When a 48 V robot backs into its dock, sprung contacts press on two pads in its tail; this is one of those pads, and 600 are needed a year. The pads' centres lie 27 mm either side of the robot's centreline, in a window 112 mm wide and 27 mm high. Each is held from the front by two M4 screws, 16 mm apart on a level line, that run through metal sleeves in an insulating block; the current of 27 A leaves through those sleeves. The dock's contacts wipe across the face at every charge, and must not catch on anything.

The pad carries 27 A and gets wiped at every charge, so I want a good conductor with some thickness to wear. Copper 5 mm thick and 20 mm high carries the current at 27 / 100 = 0.27 A/mm², which makes no noticeable heat. Nickel plating, 10 µm, keeps the face from tarnishing.

At 40 mm wide the pad gives the dock room for sideways error, and still leaves 14 mm between the two poles. Corners are rounded to 3 mm.

The two screws sit in 9 mm countersinks, so their heads lie flush and the dock's contact slides over them. Under each countersink nearly 3 mm of copper presses on the sleeve behind. The outline is a laser cut from plate, followed by countersinking, tumbling and plating.

The part in build123d (millimetres):

```python
"""Charge contact. The origin is the middle of the pad's back, not the robot's centreline; X runs level, Y up and Z out towards the dock."""

from math import acos, sin, tan
from build123d import *

ENDS = SIDES = (1, -1)
CLEARANCE = {3: 3.4, 4: 4.5, 5: 5.5, 6: 6.6, 8: 9, 10: 11}  # ISO 273
SINK = {4: 9.0, 5: 11.2, 6: 13.5, 8: 18.0}  # countersinks for ISO 10642
CONTACT = (40, 20, 5)
CONTACT_PITCH = 16


def corner_arcs(points, closed=True):
    """For each corner (x, y, radius): where its arc starts, its middle and where it ends."""
    spots, arcs = [Vector(*p[:2]) for p in points], []
    for k, point in enumerate(points):
        here = spots[k]
        if len(point) < 3 or not point[2] or (not closed and k in (0, len(points) - 1)):
            arcs.append((here,))
            continue
        back, on = (spots[k - 1] - here).normalized(), (spots[(k + 1) % len(spots)] - here).normalized()
        half = acos(back.dot(on)) / 2
        leg, depth = point[2] / tan(half), point[2] / sin(half) - point[2]
        arcs.append((here + back * leg, here + (back + on).normalized() * depth, here + on * leg))
    return arcs


def outline(*points):
    """A sketch through corners (x, y) or (x, y, radius)."""
    arcs, edges = corner_arcs(points), []
    for arc, following in zip(arcs, arcs[1:] + arcs[:1]):
        if len(arc) == 3:
            edges.append(Edge.make_three_point_arc(*arc))
        if (arc[-1] - following[0]).length > 1e-6:
            edges.append(Edge.make_line(arc[-1], following[0]))
    face = Face(Wire(edges))
    return face if face.normal_at().Z > 0 else -face


def oblong(x0, x1, y0, y1, r=0):
    return outline((x0, y0, r), (x1, y0, r), (x1, y1, r), (x0, y1, r))


def panel(length, width, r=0, at=(0, 0)):
    return oblong(at[0] - length / 2, at[0] + length / 2, at[1] - width / 2, at[1] + width / 2, r)


def pad(sketch, start, stop, plane=Plane.XY, mode=Mode.ADD):
    """Extrudes one sketch or several from start to stop along the plane's normal."""
    faces = [plane.offset(start) * face for face in (sketch if isinstance(sketch, list) else [sketch])]
    extrude(faces, amount=abs(stop - start), dir=plane.z_dir * (1 if stop > start else -1), mode=mode)


def turned(*points, at=(0, 0), plane=Plane.XY, mode=Mode.ADD):
    """Revolves a profile of (radius, height) about the plane's normal."""
    place = plane.location * Pos(*at)
    revolve(place * Plane.XZ.location * outline(*points), Axis(place.position, plane.z_dir), mode=mode)


def countersunk(points, size, top, plane=Plane.XY):
    r, mouth = CLEARANCE[size] / 2, SINK[size] / 2
    for point in points:
        turned((0, 0), (r, 0), (r, top - mouth + r), (mouth, top), (0, top), at=point, plane=plane, mode=Mode.SUBTRACT)


CONTACT_HOLES = [(k * CONTACT_PITCH / 2, 0) for k in SIDES]

with BuildPart() as part:
    pad(panel(*CONTACT[:2], 3), 0, CONTACT[2])
    countersunk(CONTACT_HOLES, 4, CONTACT[2])

result = part.part
```
